Small video units sit in a rack tray, each on a carrier that slides in from the front. This is the carrier.

Axes in mm: x from its middle, y rearward from the tray's upright front face, z up from the tray's deck.

- Slide on the deck, flat to y 77, and stop against the front face, which lies below deck level.
- Seat a captive screw (hole 4.75, flared behind to 5.3) at x 4 and a pin (hole 2.2, swaged in front to 3) at x −9.5, both at z −6.8. Nothing below z −11.2.
- Carry 0.5 kg: a unit up to 100 × 130 × 26, its top below z 32.9.
- M3 screws from below at x/y 0/11, 0/22.5, 0/48, 0/87.5, −4/126, −23/110, 17/51, 17/123, 21.5/26.5, 21.5/77, 39/24, 39/82; adjustable along x at 39/44, 39/67, ±41.5/5.
- Heads: countersunk, 5 across, or hexagon, 2 high. None may touch the deck.
- Carriers stand 111 apart; the tray's side walls stand 55.35 from the middles of the outer two.
- 12,000 a year, black, indoors.

Screw heads must stay off the deck, so the plate stands on two runners, joggled down 2.3 mm along its sides. A 2 mm hexagon head then clears the deck by 0.3 mm. The round holes are countersunk from below for flush heads, with 0.6 mm of land left. The slots have flat seats for the hexagon heads, since a cone in a slot would bear on two lines only.

At 12,000 a year a progressive die makes sense, in 1.52 mm DC01, then tumbling and black powder. Every hole is wider than the sheet is thick, and the 3.4 mm screw holes still pass M3 once coated. The two seats in the tab have nothing to spare: 0.08 mm of powder a side would close them to 4.59 and 2.04 mm, and neither captive screw nor pin would enter. Both must be plugged before coating.

The plate is 109 mm wide, which leaves 2 mm to its neighbour and 0.85 mm to a side wall, and reaches 144 mm back, under the whole of a 130 mm unit. The tab folded down in front is 71 mm wide and ends at z = −10.98, just inside the limit. It stops the plate and holds the seats for screw and pin. Two plain holes, 2.5 and 5 mm, lie at the rear right.

The part in CadQuery (millimetres):

```python
"""Mounting plate."""

import math

import cadquery as cq

DEPTH = 146
T = 1.9
PLATE_T, PLATE_R = 1.52, 0.8  # plates, 16 gauge
DECK_Z = 11
HOLE_Z = 4.2
PLAIN_X, THREAD_X = -9.5, 4  # the pin and the captive screw
PLATE_W, TOP_W, RISE, CORNER_R = 109, 98, 2.3, 1
TAB_W, TAB_R, TAB_HOLE = 71, 2, 4.75
TAB_H = 14.8
SCREW_HOLE = 3.4
COUNTERSINK = 5.2  # from below, for flush heads; the hexagon heads bear beside the slots
SCREW_HOLES = [(0, 11), (0, 22.5), (0, 48), (0, 87.5), (-4, 126), (-23, 110),
               (17, 51), (17, 123), (21.5, 26.5), (21.5, 77), (39, 24), (39, 82)]
SLOTS = [(39, 44, 4.5), (39, 67, 4.5), (-41.5, 5, 5.5), (41.5, 5, 5.5)]  # x, y, length
SPOTS = [(34.5, 101, 2.5), (40.5, 125, 5)]  # x, y, diameter
TENON_D = 2.2
SWAGE_D = 3
FLARE_D = 5.3  # the ferrule is flared into a countersink behind the tab
PLATE_BACK = DEPTH - T
TAB_BOTTOM = RISE + PLATE_T - TAB_H
TAB_HOLE_Z = HOLE_Z - DECK_Z
MITRE = PLATE_T / 2 * math.tan(math.radians(22.5))  # shift of the corners at the 45 degree bends
RUNNER = [(TOP_W / 2 + MITRE, RISE + PLATE_T), (TOP_W / 2 + RISE + MITRE, PLATE_T),
          (PLATE_W / 2, PLATE_T), (PLATE_W / 2, 0),
          (TOP_W / 2 + RISE - MITRE, 0), (TOP_W / 2 - MITRE, RISE)]
TAB = [(PLATE_BACK, RISE + PLATE_T), (-PLATE_T, RISE + PLATE_T), (-PLATE_T, TAB_BOTTOM),
       (0, TAB_BOTTOM), (0, RISE), (PLATE_BACK, RISE)]

# Top and runners
plate = (
    cq.Workplane("XZ", origin=(0, PLATE_BACK, 0))
    .polyline(RUNNER + [(-x, z) for x, z in reversed(RUNNER)])
    .close()
    .extrude(PLATE_BACK - PLATE_R)
)
plate = (
    plate.edges("|Y").edges("not (<X or >X)").edges("not (<Z or >Z)")
    .fillet(PLATE_R)
)
plate = (
    plate.edges("|Y").edges("not (<X or >X)").edges("<Z or >Z")
    .fillet(PLATE_R + PLATE_T)
)
plate = plate.edges("|Z").edges("<X or >X").fillet(CORNER_R)

# Front tab, with the seats of thumb screw and pilot pin
tab = (
    cq.Workplane("YZ")
    .polyline(TAB)
    .close()
    .extrude(TAB_W / 2, both=True)
)
tab = tab.edges(cq.selectors.NearestToPointSelector((0, 0, RISE))).fillet(PLATE_R)
tab = (
    tab.edges(cq.selectors.NearestToPointSelector((0, -PLATE_T, RISE + PLATE_T)))
    .fillet(PLATE_R + PLATE_T)
)
tab = tab.edges("|Y and <Z").fillet(TAB_R)
plate = (
    plate.union(tab)
    .copyWorkplane(cq.Workplane("ZX"))
    .pushPoints([(TAB_HOLE_Z, THREAD_X)])
    .cskHole(TAB_HOLE, FLARE_D, 90)
    .copyWorkplane(cq.Workplane("XZ", origin=(0, -PLATE_T, 0)))
    .pushPoints([(PLAIN_X, TAB_HOLE_Z)])
    .cskHole(TENON_D, SWAGE_D, 90)
)

# Holes and slots for the bases of different extenders
plate = (
    plate.copyWorkplane(cq.Workplane("YX", origin=(0, 0, RISE)))
    .pushPoints([(y, x) for x, y in SCREW_HOLES])
    .cskHole(SCREW_HOLE, COUNTERSINK, 90)
)
for x, y, length in SLOTS:
    plate = plate.cut(
        cq.Workplane("XY", origin=(x, y, RISE)).slot2D(length, SCREW_HOLE).extrude(PLATE_T)
    )
for x, y, diameter in SPOTS:
    plate = plate.cut(
        cq.Workplane("XY", origin=(x, y, RISE)).circle(diameter / 2).extrude(PLATE_T)
    )

result = plate
```
